The player works a table tennis ball launcher from a hand-held remote, and this is its front shell. The back shell meets it on a flat joint, 48 x 168 mm with 4 mm corners, and has screw seats at x = ±16, 7.2 and 160.8 mm up, ending 1 mm behind the joint. All heights are from the lower edge. Inside, a circuit board 43 mm wide, from 10 to 158 mm up, has its front 4.4 mm before the joint and is 1.6 mm thick. On it lie a display 41 x 38 mm and 2.8 mm thick, centred at 136.5 mm, and a rubber key mat 1.4 mm thick up to 114.5 mm. The mat's keys reach 10.5 mm before the joint: four rockers of 9.4 x 18.5 mm at x = ±11.3, 21 and 50.3 mm up, and nine round keys, 7.5 mm (the lowest middle one 9.4 mm), 14 mm apart across, in rows at 73, 89.8 and 106.6 mm. Board and mat have locating holes of 2.2 and 2.1 mm at (0, 35.6) and (-7, 98). Build 20,000 a year.

The keys must move freely while the mat around them stays pressed to the board, or a press would lift its neighbours. Five ribs, 1.2 mm thick, run across between and above the key rows and bear on the mat. Three more, as thick and as deep as these, stand upright beside the two lowest rockers, at x = 0 and ±19.4 mm, from 12 mm up to the lowest cross rib. Without them nothing would bear on the mat below 35 mm, and round these rockers it could rise by 1.4 mm, up to the face. Each key has 0.25 mm of play in its hole.

The shell is ABS, moulded with a flat parting on its rim. It is 9 mm deep with 1.8 mm walls, so the keys stand 1.5 mm proud and are found by touch. The display's front then lies against the inside of the face. Its window, 38 x 35 mm, overlaps the module all round and flares outward, so the frame hides little from an angle.

Two pegs pass through mat and board and end flush with the board's back. They line keys, mat and contacts up with one another. Four bosses reach the back shell's seats and take 2.2 mm tapping screws from behind, so none shows in front. The key field is sunk by 0.3 mm.

The part in CadQuery (millimetres):

```python
"""Remote front."""

import math
import cadquery as cq

DRAFT = 0.6
SMALL_PILOT = 1.7
BOARD_THICK = 1.6
REMOTE_HALF, REMOTE_HIGH, REMOTE_Y, REMOTE_WALL = 24, 168, (-9, 13), 1.8
WINDOW, WINDOW_Z, PANEL_Z = (38, 35), 136.5, (4, 115)
KEYS = [(14 * i, 73 + 16.8 * k, 9.4 if (i, k) == (0, 0) else 7.5) for k in range(3) for i in (-1, 0, 1)]
ROCKERS, ROCKER = [(s * 11.3, z) for z in (21, 50.3) for s in (-1, 1)], (9.4, 18.5)
REMOTE_BOARD_Y = -4.4
REMOTE_BOARD_HALF = 21.5
MAT_THICK = 1.4
REMOTE_SCREWS = [(x, z) for x in (-16, 16) for z in (7.2, 160.8)]
REMOTE_PEGS = [(0, 35.6), (-7, 98)]


def front(y):
    """Sketch plane (x, z) at y, facing the player."""
    return cq.Workplane("XZ", origin=(0, y, 0))


def tan(angle):
    return math.tan(math.radians(angle))


def rounded(width, height, r):
    return cq.Sketch().rect(width, height).vertices().fillet(r)


def sunk(d, centres, y, length, lead=0.4, draft=DRAFT):
    """Cored holes from y inward, each with a lead-in."""
    hole = (
        cq.Workplane("XY")
        .polyline([
            (0, y),
            (d / 2 + lead, y),
            (d / 2, y - lead),
            (d / 2 - (length - lead) * tan(draft), y - length),
            (0, y - length),
        ])
        .close()
        .revolve(360, (0, 0), (0, 1))
    )
    return [hole.translate((x, 0, z)) for x, z in centres]


def remote_body(end, inset=0):
    """One shell's body, from the parting at y = 0 to its face at y = end."""
    outline = rounded(2 * (REMOTE_HALF - inset), REMOTE_HIGH - 2 * inset, 4 - inset)
    body = front(0).center(0, REMOTE_HIGH / 2).placeSketch(outline).extrude(-end - inset, taper=DRAFT)
    if not inset:
        body = body.faces("<Y").edges().fillet(1.2)
    return body


face, inside, mat = REMOTE_Y[0], REMOTE_Y[0] + REMOTE_WALL, REMOTE_BOARD_Y - MAT_THICK

shell = remote_body(face).cut(remote_body(face, REMOTE_WALL))

panel = rounded(2 * 21.8, PANEL_Z[1] - PANEL_Z[0], 4)
shell = shell.cut(front(face).center(0, sum(PANEL_Z) / 2).placeSketch(panel).extrude(-0.3))

for x, z, d in KEYS:
    shell = shell.cut(front(face).center(x, z).circle(d / 2 + 0.25).extrude(-REMOTE_WALL))
rocker = rounded(ROCKER[0] + 0.5, ROCKER[1] + 0.5, 1.75)
shell = shell.cut(front(face).pushPoints(ROCKERS).placeSketch(rocker).extrude(-REMOTE_WALL))

window = rounded(*WINDOW, 0.5)
shell = shell.cut(front(face).center(0, WINDOW_Z).placeSketch(window).extrude(-REMOTE_WALL))
shell = shell.cut(
    front(inside - 0.8).center(0, WINDOW_Z).placeSketch(window).extrude(REMOTE_WALL - 0.8, taper=-65)
)

for z in (35.6, 64, 81.4, 98.2, 113):  # ribs press the keymat on the board
    shell = shell.union(front(inside).center(0, z).rect(2 * REMOTE_BOARD_HALF, 1.2).extrude(inside - mat))
for x in (-19.4, 0, 19.4):  # upright ribs hold it down beside the lowest rockers
    shell = shell.union(front(inside).center(x, (12 + 35.6) / 2).rect(1.2, 35.6 - 12).extrude(inside - mat))

shell = shell.union(
    front(inside).pushPoints(REMOTE_PEGS).circle(1).extrude(inside - REMOTE_BOARD_Y - BOARD_THICK)
)
shell = shell.union(front(inside).pushPoints(REMOTE_SCREWS).circle(2.5).extrude(inside - 1, taper=DRAFT))
for hole in sunk(SMALL_PILOT, REMOTE_SCREWS, 1, 1 - inside, 0.3):
    shell = shell.cut(hole)

result = shell
```
